- Right-hand outer wall of a low towing vehicle's welded body. Datum: x from the centre line, y from the rear end, z from the floor.
- Outer face at x = 200. At the tail it turns inwards and meets a rear wall at x = 100, y = 0. At y = 1355 it butts against the nose.
- Lower edge z = 30. The deck is at z = 285 and falls 3° forwards from y = 1150.
- A steered drive turns 90° each way about y = 868. Its outermost corner runs on a 222 mm radius, 25 to 85 mm above the floor, and must pass. A hand also reaches a lever at y = 751, z = 65 to 85, about 70 mm inside.
- A guide rail is fixed from outside by six M5 screws at z = 260, y = 155 to 1330, 235 apart.
- A battery switch with a 42 mm boss sits at y = 150, z = 198, on four M5 screws 44 mm square.
- Dry, dusty halls; 300 a year.

One long wall with a few openings, 300 times a year, is a laser-cut blank: 3 mm S235, welded into the body and powder coated. The tail corner is rolled to a 100 mm outside radius, which takes the sheet from x = 200 to the rear wall in one piece, with no upright weld on the corner.

The drive's corner crosses the wall over 103 mm each side of y = 868. The opening is 300 mm wide at the bottom and narrows to 175 mm at z = 163. At z = 85 it still reaches 124 mm each side, which clears the drive, and the lever 117 mm back lies within it. Above it 122 mm of wall remains, so the side stays continuous. The upper corners are rounded to 15 mm.

The rail's six holes are 6.4 mm, for M5 clinch nuts, because 3 mm of sheet holds fewer than four turns of an M5 thread. The switch gets a 43 mm hole and four of 5.5 mm. The top edge follows the deck's fall.

The part in FreeCAD (millimetres):

```python
"""Right side."""

import math
import FreeCAD as App
import Part
from FreeCAD import Vector

LENGTH, WIDTH, HEIGHT = 1515, 400, 285
SKIRT = 30  # floor to the lower edge of the walls
WALL = 3  # thickness of the sheet
CORNER = 100  # outer radius of all four corners
HALF = WIDTH / 2
FLAT = WIDTH / 2 - CORNER
NOSE_SEAM = 1355  # butt weld between the sides and the nose, ground flush
SLOPE_Y, SLOPE = 1150, 3  # from here the deck falls toward the nose, degrees
DRIVE_Y = 868
OPENING_BOTTOM, OPENING_TOP, OPENING_Z, OPENING_R = 300, 175, 163, 15  # in the skirt, beside the drive
BAND_SCREWS = [(155 + 235 * k, 260) for k in range(6)]  # y, z
ISOLATOR_AT = (150, 198)
ISOLATOR_BOSS = 42
ISOLATOR_PITCH = 44
CLEAR = {3: 3.4, 4: 4.5, 5: 5.5, 6: 6.6, 8: 9, 10: 11}  # ISO 273
CLINCH = {3: (4.2, 6.3, 1.5), 4: (5.4, 7.9, 2), 5: (6.4, 8.7, 2), 6: (8.7, 11, 4)}  # self-clinching nuts: hole, body, height
X = Vector(1, 0, 0)


def grid(size, at=(0, 0)):
    """The four corners of a rectangle."""
    return [(at[0] + i * size[0] / 2, at[1] + j * size[1] / 2) for i in (-1, 1) for j in (-1, 1)]


def prism(*points):
    """A polygon seen from the side (y, z), extruded across the wall."""
    corners = [Vector(0, y, z) for y, z in points]
    return Part.Face(Part.makePolygon(corners + corners[:1])).extrude(X * WIDTH)


def hole(at, radius):
    """A round cutter across the wall, at y, z."""
    return Part.makeCylinder(radius, WIDTH, Vector(0, *at), X)


def bend(radius):
    """The quarter circle of the corner, from the rear to the side."""
    middle = radius * math.sqrt(0.5)
    return Part.Arc(
        Vector(FLAT, CORNER - radius, SKIRT),
        Vector(FLAT + middle, CORNER - middle, SKIRT),
        Vector(FLAT + radius, CORNER, SKIRT),
    ).toShape()


def deck_z(y):
    return HEIGHT - max(y - SLOPE_Y, 0) * math.tan(math.radians(SLOPE))


def above_slope():
    """What the sloping nose takes off the walls."""
    return prism((SLOPE_Y, HEIGHT), (LENGTH + 10, deck_z(LENGTH + 10)), (LENGTH + 10, HEIGHT + 10), (SLOPE_Y, HEIGHT + 10))


# the bent sheet
inside = HALF - WALL
section = Part.Wire([
    bend(CORNER),
    Part.makeLine(Vector(HALF, CORNER, SKIRT), Vector(HALF, NOSE_SEAM, SKIRT)),
    Part.makeLine(Vector(HALF, NOSE_SEAM, SKIRT), Vector(inside, NOSE_SEAM, SKIRT)),
    Part.makeLine(Vector(inside, NOSE_SEAM, SKIRT), Vector(inside, CORNER, SKIRT)),
    bend(CORNER - WALL),
    Part.makeLine(Vector(FLAT, WALL, SKIRT), Vector(FLAT, 0, SKIRT)),
])
wall = Part.Face(section).extrude(Vector(0, 0, HEIGHT - SKIRT))

# the opening beside the drive, its upper corners rounded
opening = prism(
    (DRIVE_Y - OPENING_BOTTOM / 2, SKIRT),
    (DRIVE_Y + OPENING_BOTTOM / 2, SKIRT),
    (DRIVE_Y + OPENING_TOP / 2, OPENING_Z),
    (DRIVE_Y - OPENING_TOP / 2, OPENING_Z),
)
upper = [e for e in opening.Edges if e.CenterOfMass.z > OPENING_Z - 0.01 and abs(e.CenterOfMass.x - WIDTH / 2) < 0.01]
opening = opening.makeFillet(OPENING_R, upper)

cuts = [opening, above_slope()]
cuts += [hole(at, CLINCH[5][0] / 2) for at in BAND_SCREWS]
cuts.append(hole(ISOLATOR_AT, ISOLATOR_BOSS / 2 + 0.5))
cuts += [hole(at, CLEAR[5] / 2) for at in grid((ISOLATOR_PITCH, ISOLATOR_PITCH), ISOLATOR_AT)]

result = wall.cut(cuts).removeSplitter()
Part.show(result)
```
